- Body of an air drive: two opposed pistons turn an upright pinion.
- Datum: where bore axis (X) and pinion axis (Z) cross.
- Pistons: sealed in a 70 mm bore.
- Caps at x = ±68.5: M6 on 56 x 88 mm, 75.2 x 1.5 mm seal recess. Each takes air at y -33, z -26.
- Pinion, inserted from below: 35 mm bearing and seal under the bore, 29.6 mm teeth, 28 mm washer seated at z 36, 21 mm bearing and seal above.
- Base, z -51: ISO 5211 F05 and F07. Top, z 51: M5 on 80 x 30 mm.
- Air face, y -55, centred at z -21.5: G1/4 at x ±12; M5 in two rows 32 mm apart, at x 0 in both, x -12 in the upper and x 12 in the lower. One port feeds the space between the pistons, the other both caps.
- 10 bar at most. Light; outdoors.
- 5,000 a year.

Bore, air face and the passage to both caps all run lengthwise, so one extruded section holds them. It is sawn to 137 mm, machined, honed and anodised. 6063-T6 extrudes well and keeps the body light.

The side walls are 7.5 mm, and 10 bar stresses them by only 1 x 35 / 7.5 = 4.7 MPa. The top and bottom are 16 mm thick at the middle, for the pinion's bearings and the threads.

A 4 mm gallery is extruded in, 5 mm from the bore. From one air port a hole runs above it into the bore; from the other a shorter hole ends in it. No long drilling is needed.

The pinion's bores step down from 35 to 30 to 21 mm, so all are cut from below in one clamping and stay in line.

Each end of the bore opens at 20° to 71.6 mm, so that the piston seals slip in uncut.

The part in CadQuery (millimetres):

```python
"""Cylinder."""

import cadquery as cq
from math import acos, cos, hypot, radians, sin, tan

POINT = 140  # drill point
M5 = (5, 0.8, 4.2, 8, 10.5)
M6 = (6, 1, 5, 15, 17)
M8 = (8, 1.25, 6.8, 13, 16.5)
G14 = (13.16, 1.337, 11.8, 12.5, 15)  # ISO 228 G1/4
MOUTH, LEAD = 0.3, 0.5  # chamfers at threads, and where seals pass
F05 = 50
F07 = 70
LENGTH, HEIGHT, WIDTH, TOP_W, EDGE_R = 137, 102, 85, 67, 1
RAIL_Y, RAIL_TOP, RAIL_BOTTOM, RAIL_SLOPE = 55, 1, -44, 6
BORE = 70
BORE_MOUTH, BORE_LEAD = 71.6, 20  # diameter and angle of the lead-in for the piston seals
CAP_SEAL_D, CAP_SEAL_DEPTH = 75.2, 1.5
GALLERY_Y, GALLERY_Z, GALLERY_D = -33, -26, 4
CAP_SCREWS = (56, 88)
TOP_HOLES = (80, 30)  # VDI/VDE 3845
AIR_Z, AIR_X, AIR_ROW = (RAIL_TOP + RAIL_BOTTOM) / 2, 12, 16  # NAMUR solenoid face
AIR_SCREWS = [(-AIR_X, AIR_ROW), (0, AIR_ROW), (0, -AIR_ROW), (AIR_X, -AIR_ROW)]
FEEDS = [(-AIR_X, 3.5, 30), (AIR_X, -3.5, 22)]  # x, height and depth: port A over the gallery into the bore, B into the gallery
DIMPLE_D, DIMPLE_UP = 2, 8.5
UPPER_D, LOWER_D, THRUST_SEAT_D, THRUST_Z = 21, 35, 30, 36
BORE_LEAD_L = (BORE_MOUTH - BORE) / 2 / tan(radians(BORE_LEAD))
TOP, END = HEIGHT / 2, LENGTH / 2
CORNER = hypot(TOP_W / 2, TOP)
LEAN = acos(TOP_W / 2 / CORNER) - acos(WIDTH / 2 / CORNER)  # of the body's flanks, in radians


def turned(*corners):
    """A solid of revolution about Z through (diameter, z)."""
    section = cq.Workplane("XZ").polyline([(d / 2, z) for d, z in corners]).close()
    return section.revolve(360, (0, 0, 0), (0, 1, 0))


def drill_end(d, depth, point=POINT):
    return [(d, -depth), (0, -depth - d / 2 / tan(radians(point / 2)))]


def tapped(d, pitch, drill, thread, depth, point=POINT):
    """The room of a blind tapped hole, down from z = 0."""
    return turned((0, 0), (d + 2 * MOUTH, 0), (d, -MOUTH), (d, -thread), (drill, -thread), *drill_end(drill, depth, point))


def placed(tool, points):
    """The tool at each point of a workplane."""
    return points.eachpoint(lambda loc: tool.val().moved(loc), True)


FRONT = cq.Workplane("XZ", origin=(0, -RAIL_Y, AIR_Z))
OVER = cq.Workplane(cq.Plane((0, 0, -TOP), (1, 0, 0), (0, 0, -1)))
ENDS = [cq.Workplane(cq.Plane((k * END, 0, 0), (0, k, 0), (k, 0, 0))) for k in (-1, 1)]


def outline():
    """The barrel-sided section that cylinder and caps share."""
    x, y = WIDTH / 2 * cos(LEAN), WIDTH / 2 * sin(LEAN)
    return (
        cq.Workplane("YZ")
        .moveTo(x, -y)
        .threePointArc((WIDTH / 2, 0), (x, y))
        .lineTo(TOP_W / 2, TOP)
        .lineTo(-TOP_W / 2, TOP)
        .lineTo(-x, y)
        .threePointArc((-WIDTH / 2, 0), (-x, -y))
        .lineTo(-TOP_W / 2, -TOP)
        .lineTo(TOP_W / 2, -TOP)
        .close()
    )


root = TOP_W / 2 - 2
rise = (RAIL_Y - root) * tan(radians(RAIL_SLOPE))
rail = (
    cq.Workplane("YZ")
    .polyline([(-RAIL_Y, RAIL_TOP), (-RAIL_Y, RAIL_BOTTOM), (-root, RAIL_BOTTOM - rise), (-root, RAIL_TOP + rise)])
    .close()
    .extrude(END, both=True)
)
body = (
    outline()
    .extrude(END, both=True)
    .edges("|X and (>Z or <Z)")
    .fillet(EDGE_R)
    .union(rail)
    .edges("|X")
    .edges(cq.selectors.BoxSelector((-END, -RAIL_Y - 1, RAIL_BOTTOM - rise), (END, 0, RAIL_TOP + rise)))
    .fillet(EDGE_R)
)
body = body.cut(cq.Workplane("YZ").circle(BORE / 2).extrude(END, both=True))
body = body.cut(cq.Workplane("YZ").center(GALLERY_Y, GALLERY_Z).circle(GALLERY_D / 2).extrude(END, both=True))

cap_seat = turned((0, 0), (CAP_SEAL_D, 0), (CAP_SEAL_D, -CAP_SEAL_DEPTH), (BORE_MOUTH, -CAP_SEAL_DEPTH),
                  (BORE, -CAP_SEAL_DEPTH - BORE_LEAD_L), (0, -CAP_SEAL_DEPTH - BORE_LEAD_L))
for end in ENDS:
    body = body.cut(placed(cap_seat, end.pushPoints([(0, 0)])))
    body = body.cut(placed(tapped(*M6), end.rarray(*CAP_SCREWS, 2, 2)))

# pinion bores and the seat of the inner thrust washer
body = body.cut(
    turned((0, -TOP), (LOWER_D + 2 * LEAD, -TOP), (LOWER_D, LEAD - TOP), (LOWER_D, 0), (THRUST_SEAT_D, 0),
           (THRUST_SEAT_D, THRUST_Z), (UPPER_D + 4 * LEAD, THRUST_Z), (UPPER_D, THRUST_Z + 0.6), (UPPER_D, TOP), (0, TOP))
)
body = body.cut(placed(tapped(*M5), cq.Workplane("XY", origin=(0, 0, TOP)).rarray(*TOP_HOLES, 2, 2)))
for circle, hole in ((F05, M6), (F07, M8)):
    body = body.cut(placed(tapped(*hole), OVER.polarArray(circle / 2, 45, 360, 4)))

body = body.cut(placed(tapped(*M5), FRONT.pushPoints(AIR_SCREWS)))
body = body.cut(placed(tapped(*G14, 180), FRONT.pushPoints([(-AIR_X, 0), (AIR_X, 0)])))
for x, up, depth in FEEDS:
    feed = turned((0, 0), (GALLERY_D, 0), *drill_end(GALLERY_D, depth))
    body = body.cut(placed(feed, FRONT.pushPoints([(x, up)])))
dimple = turned((0, 0), (DIMPLE_D, 0), (0, -DIMPLE_D / 2))
body = body.cut(placed(dimple, FRONT.pushPoints([(0, DIMPLE_UP)])))

result = body
```
